A safety switch senses the hand that holds it, through its closed plastic back, as an earth reference. This part picks up that signal and passes it to the circuit board.

Origin on the body's axis, midway between two pegs; x along, y sideways, z up.

- The back is 2.5 mm thick, with an inner radius of 29.5 mm. Its pegs, 2.5 mm thick, stand at x ±20 on the bottom line.
- Other parts limit the length to x −28.5 to +32.
- The contact land on the board's underside is at x −25.5, y 9.5, z 15.4.
- A sleeved conductor, 3 mm thick, passes beside the land at y 14.1, z 4.9.
- The back, with this part in it, closes straight upward. Contact must make itself, without touching the conductor.
- Signals are a few microamperes, so the contact must not tarnish.
- Quantity: 40,000 a year.

The signal grows with area, so the plate covers 56 mm of length and 90° of the shell's curve, some 46 mm. Through 2.5 mm of plastic with a permittivity of about 3, that gives roughly 27 pF to the hand.

Plate and contact are one piece of 0.3 mm phosphor bronze, because it springs and can be stamped and formed. Tin plating protects the bronze, but it grows a thin oxide film, which so light a contact would not break. The crest therefore gets hard gold over nickel in place of the tin, 0.8 µm over 2 µm. The board's designer is asked for immersion gold over nickel on the land, the usual 0.05 µm over 4 µm. Two 2.8 mm holes take the pegs.

A tongue 5 mm wide leaves one edge of the plate at the end near the land. Run straight to the land, it would meet the conductor. It therefore goes inward underneath it, turns, and rises on its inner side to a rounded crest at the land. While the back closes, the crest passes the sleeve with 1.7 mm to spare and meets the land without sliding. The long legs make the spring soft. A crest that only just reached the land would have no force behind it, and contact would not be sure. The free crest therefore stands 1 mm higher, at z 16.4, as the model shows it. The closed back holds it bent down by that 1 mm, which at some 0.9 N/mm should press it on with roughly 0.9 N. That preload is still to be tested.

The model, in FreeCAD:

```python
"""Hand electrode."""

import FreeCAD as App
import Part
from FreeCAD import Vector
from math import cos, radians, sin

R = 32
WALL = 2.5
BOARD_T = 1.6
BOARD_TOP = 17
BOARD_Z = BOARD_TOP - BOARD_T
FOIL_L = 56
FOIL_T = 0.3
FOIL_ANGLE = 45
PEG_XS = (-20, 20)
PEG_HOLE = 2.8
TONGUE_W, TONGUE_BEND, TONGUE_ROOT, TONGUE_TIP, TONGUE_Y = 5, 1.1, 1.8, 3.5, 9.5  # its spring tongue, which meets the board at TONGUE_Y
TONGUE_HEADINGS = (FOIL_ANGLE, 150, 70, 195)  # root, leg, arm and tip, from +y toward +z
TONGUE_X = (TONGUE_W - FOIL_L) / 2
TONGUE_PRELOAD = 1  # the free crest stands this much higher than the land, which presses it down


def tongue_corners():
    """Centre line of the electrode's spring tongue, in y and z: off the plate, in under the sleeved conductor, and up on its inner side,
    so that it passes the conductor as the back closes."""
    out, leg, arm, tip = (Vector(cos(radians(a)), sin(radians(a)), 0) for a in TONGUE_HEADINGS)
    root = Vector(out.y, -out.x, 0) * (R - WALL - FOIL_T / 2)
    foot = root + out * TONGUE_ROOT
    crest_centre = Vector(TONGUE_Y, BOARD_Z + TONGUE_PRELOAD - FOIL_T / 2 - TONGUE_BEND, 0)
    peak = crest_centre + (arm - tip).normalize() * (TONGUE_BEND / cos(arm.getAngle(tip) / 2))
    knee = foot + leg * ((peak - foot).cross(arm).z / leg.cross(arm).z)
    return root, foot, knee, peak, peak + tip * TONGUE_TIP


def foil_corner(point, before, after, side):
    """Corner of the foil's left (side=1) or right (side=-1) face, where the centre line turns at point."""
    heading = radians((before + after) / 2)
    d = side * FOIL_T / 2 / cos(radians((after - before) / 2))
    return point.x - d * sin(heading), point.y + d * cos(heading)


# Curved plate with its peg holes
r_out = R - WALL
r_in = r_out - FOIL_T
s, c = sin(radians(FOIL_ANGLE)), cos(radians(FOIL_ANGLE))
x = -FOIL_L / 2
outer_start, outer_end = Vector(x, -r_out * s, -r_out * c), Vector(x, r_out * s, -r_out * c)
inner_start, inner_end = Vector(x, r_in * s, -r_in * c), Vector(x, -r_in * s, -r_in * c)
profile = Part.Wire([
    Part.Arc(outer_start, Vector(x, 0, -r_out), outer_end).toShape(),
    Part.LineSegment(outer_end, inner_start).toShape(),
    Part.Arc(inner_start, Vector(x, 0, -r_in), inner_end).toShape(),
    Part.LineSegment(inner_end, outer_start).toShape(),
])
plate = Part.Face(profile).extrude(Vector(FOIL_L, 0, 0))
for x in PEG_XS:
    plate = plate.cut(Part.makeCylinder(PEG_HOLE / 2, R, Vector(x, 0, -R)))

# Spring tongue, drawn with sharp corners and then bent; its crest is plated with gold over nickel
corners = list(zip(
    tongue_corners(),
    (TONGUE_HEADINGS[0], *TONGUE_HEADINGS),
    (*TONGUE_HEADINGS, TONGUE_HEADINGS[-1]),
))
left = [foil_corner(*corner, 1) for corner in corners]
right = [foil_corner(*corner, -1) for corner in corners]
outline = [Vector(TONGUE_X - TONGUE_W / 2, y, z) for y, z in left + right[::-1]]
tongue = Part.Face(Part.makePolygon(outline + outline[:1])).extrude(Vector(TONGUE_W, 0, 0))
for point, before, after in corners[1:-1]:
    inner = 1 if after > before else -1
    # the inside of each bend goes first, as the outside would cut through a sharp one
    for side, radius in ((inner, TONGUE_BEND - FOIL_T / 2), (-inner, TONGUE_BEND + FOIL_T / 2)):
        middle = Vector(TONGUE_X, *foil_corner(point, before, after, side))
        edge = min(tongue.Edges, key=lambda e: e.CenterOfMass.distanceToPoint(middle))
        tongue = tongue.makeFillet(radius, [edge])

result = plate.fuse(tongue).removeSplitter()
Part.show(result)
```
